- Locks a folding drone arm open; released with one finger, and it must catch by itself when the arm swings home.
- Datum: centre of the arm's stop face, x outward along the arm, y toward the hinge.
- It turns on a 5 mm pin at x 44, y -34, through a lug 6 mm thick on the arm. The lug reaches down to y -47.4 between x 20 and 35, where it stops the free latch.
- The arm's round body lies above the latch: 21 mm in radius as far as x 56, growing to 23.5 mm from x 67 on.
- It catches a fixed 6 mm steel pin at x 14, y -34.
- A 6.6 mm spring stands on the arm at x 64, y -31 and pushes away from it with 19 N when 18 mm long.
- A sensor at x 0, y -42 must see a 4 x 2 mm magnet only when the latch is fully home.
- Holds 2 kN along x, with no rattle as the pins wear.
- Mud, spray, gloves. 40,000 a year.

The lever is a channel that straddles the lug, so two hooks share the catch pin and the pull stays centred. Die-cast A380 gives the channel, hooks and finger tail in one piece; only the pivot's holes, the magnet's pocket and the hooks' faces are machined.

For most of its length the channel narrows to 6.7 mm at its floor. That would leave a 6.6 mm coil 0.06 mm a side, less than the coil's own tolerance, and a jammed spring would keep the latch from catching. So from x 59 to 69 the channel is 8 mm wide at its floor, which gives the coil 0.7 mm a side and leaves walls of about 4 mm there.

The hooks' faces lean by 5°. As the spring drives them deeper they take up wear. Flat faces would take up only about 0.11 mm over 2.5 mm of travel: the lean gives 0.22 mm, and the hooks' swing about the pivot takes half of it back. The casting's tolerance alone can use that up, and the latch would rattle. So the faces are curved from the pin's point of contact down, to a radius of 33.1 mm about x 44, y -31.4; this keeps the lean at 5° as the hooks swing, and gives the full 0.2 mm. A cast face can itself lie 0.2 mm out, so the die leaves 0.5 mm of stock on these faces, to be milled off in the same clamping as the pivot's holes; that keeps most of the 0.2 mm for wear. A 4 mm cutter does it, so the corner at their foot has a radius of 2 mm, which still clears the pin. The tangent of 5° is 0.087, below the usual friction of aluminium on steel, so the pull doesn't push them off. A sloping nose rides over the pin when the arm closes.

The 2 kN acts about 12 mm above the middle of the section behind the hook. With side walls of about 4.5 mm and a 3 mm back, that gives near 110 MPa; the alloy yields at about 160.

The tail ends 56 mm from the pivot, so 19 N at the spring needs about 7 N of finger at first, plus freeing the wedge, and more as the spring shortens. The magnet sits in the closed nose, facing the sensor.

The part in FreeCAD (millimetres):

```python
"""Latch lever."""

import math
import FreeCAD as App
import Part
from FreeCAD import Vector

FINE_DRAFT = 0.6
CATCH = (14, -34)
CATCH_D = 6
LATCH_PIVOT = (44, -34)
LATCH_PIN_D = 5
LATCH_BACK = -49
LATCH_HALF = 8
LATCH_TAIL = 100
LATCH_WEDGE = 5
LATCH_TAKE_UP = 2.5
HOOK_CURVE = 33.1
HOOK_ROOT = 2  # left by a 4 mm cutter
HOOK_STOCK = 0.5  # on the cast hooks' faces, for milling
SPRING_X = 64
MAGNET_Y = -43.5
LATCH_NOSE = 2


def tan(degrees):
    return math.tan(math.radians(degrees))


def outline(points, radii):
    """A closed wire with a rounded corner at each point."""
    arcs = []
    for i, (p, r) in enumerate(zip(points, radii)):
        u = (points[i - 1] - p).normalize()
        v = (points[(i + 1) % len(points)] - p).normalize()
        half = u.getAngle(v) / 2
        t = r / math.tan(half)
        middle = p + (u + v).normalize() * (r / math.sin(half) - r)
        arcs.append(Part.Arc(p + u * t, middle, p + v * t))
    edges = []
    for a, b in zip(arcs, arcs[1:] + arcs[:1]):
        edges += [a.toShape(), Part.makeLine(a.EndPoint, b.StartPoint)]
    return Part.Wire(edges)


def rect(half, x0, x1, y, r=0):
    """A rectangle across y, from -half to half in z."""
    points = [Vector(x0, y, -half), Vector(x1, y, -half), Vector(x1, y, half), Vector(x0, y, half)]
    return outline(points, [r] * 4) if r else Part.makePolygon(points + points[:1])


def pad(half, x0, x1, y0, y1, draft, r=0):
    """A block from y0 to y1 that narrows toward y1."""
    d = abs(y1 - y0) * tan(draft)
    end = rect(half - d, x0 + d, x1 - d, y1, r - d if r else 0)
    return Part.makeLoft([rect(half, x0, x1, y0, r), end], True, True)


def latch_bores():
    core = (LATCH_PIN_D - 0.02) / 2
    pivot = Part.makeCylinder(core, 2 * LATCH_HALF + 2, Vector(*LATCH_PIVOT, -LATCH_HALF - 2))
    mouth = Part.makeCone(core, core + 0.9, 0.9, Vector(*LATCH_PIVOT, LATCH_HALF - 0.4))
    magnet = Part.makeCylinder(4.1 / 2, 2.5, Vector(LATCH_NOSE - 0.5, MAGNET_Y, 0), Vector(1, 0, 0))
    return [pivot, mouth, magnet]


def make_latch_lever(machined=True):
    """A channel that straddles the arm's lug. Its hooks ride up the catch pin and drop behind it; their self-locking wedge takes up the play."""
    (x, y), r, outer = CATCH, CATCH_D / 2, LATCH_BACK - 3
    wedge = lambda v, less=0: (x - r / math.cos(math.radians(LATCH_WEDGE)) - v * tan(LATCH_WEDGE) - less, y + v)
    stock = 0 if machined else HOOK_STOCK
    bend, root = wedge(-1.87, -stock), wedge(-r - LATCH_TAKE_UP, -0.36 - stock)  # the curve at the bend starts where the pin touches, and keeps the lean as the hooks swing
    corners = [(LATCH_NOSE - 0.3, outer), (LATCH_TAIL + 0.5, outer), (LATCH_TAIL, -36.6), (58, -35), (49, -27.5), (38, -27.5), (21, y - r - LATCH_TAKE_UP), root,
               bend, wedge(3.5, -stock), wedge(3.5, 3), (LATCH_NOSE, y - r - 4)]
    radii = [{bend: HOOK_CURVE, root: HOOK_ROOT}.get(spot, 0.6) for spot in corners]
    side = Part.Face(outline([Vector(*spot, -10) for spot in corners], radii))

    lever = pad(LATCH_HALF + 0.2, 0, LATCH_TAIL + 5, outer, -26, FINE_DRAFT)
    lever = lever.cut(pad(3.6, LATCH_NOSE + 3.5, LATCH_TAIL + 10, -26, LATCH_BACK, FINE_DRAFT))  # the closed nose takes the lock sensor's magnet
    lever = lever.cut(pad(4.25, SPRING_X - 5, SPRING_X + 5, -26, LATCH_BACK, FINE_DRAFT, 1))  # room for the spring, 8 mm wide at the floor
    lever = lever.common(side.extrude(Vector(0, 0, 20)))
    lever = lever.fuse(Part.makeCone(2.2, 2.2 - 3 * tan(3), 3, Vector(SPRING_X, LATCH_BACK, 0), Vector(0, 1, 0)))
    lever = lever.removeSplitter()
    if machined:
        for bore in latch_bores():
            lever = lever.cut(bore)
    return lever.removeSplitter()


result = make_latch_lever()
Part.show(result)
```
